Job: the rear wall of a small control console that stands on a machine's deck. The console is folded from 2 mm stainless sheet and is open behind. The opening's outer edges measure 366 wide and 138 high, and the wall is to be joined to them permanently.

Wiring inside must stay reachable by hand, through an opening that a removable cover closes. The cover is 280 wide and reaches from 4 to 130 above the lower edge, centred. Its six M4 screws sit at x = -125, 0 and 125, at heights of 14 and 120, and must find captive threads, since nobody can hold a nut inside. Dust must not get past the cover easily. The console is wiped down daily. Sixty a year.

Matching the console decides the material: 2 mm sheet in 304, laser-cut to 366 × 138, welds to the folded edges without a change of thickness and needs no paint.

The access window is 236 × 82 with 6 mm corners. That passes a hand, and the cover then laps it by 22 mm on every side, which makes a long path for dust with no seal.

The six holes are 5.4 mm, for hardened self-clinching M4 nuts pressed in from the inside, so the cover's screws always find a thread. Those nuts need sound metal round them. At least 9 mm remains between each hole and the window. The rim that is left ties the console's open edges together and keeps the folded box square.

The model, in CadQuery:

```python
"""Console back."""

import cadquery as cq


def grid(xs, ys):
    return [(x, y) for x in xs for y in ys]


CLINCH_HOLE = 5.4  # self-clinching nut M4
SHEET = 2
CONSOLE = (366, 72)
CONSOLE_LID, LID_HOLES = (-140, 140, 4, 130), grid((-125, 0, 125), (14, 120))


def slab(x0, x1, y0, y1, r, inset=0):
    return (
        cq.Workplane("XY")
        .center((x0 + x1) / 2, (y0 + y1) / 2)
        .rect(x1 - x0 - 2 * inset, y1 - y0 - 2 * inset)
        .extrude(SHEET)
        .edges("|Z")
        .fillet(r - inset)
    )


def console_back(length, height):
    return slab(-length / 2, length / 2, 0, height + 66, 1)


back = console_back(*CONSOLE)
back = back.cut(slab(*CONSOLE_LID, 28, inset=22))  # the way to the wiring
back = back.cut(cq.Workplane("XY").pushPoints(LID_HOLES).circle(CLINCH_HOLE / 2).extrude(SHEET))

result = back
```
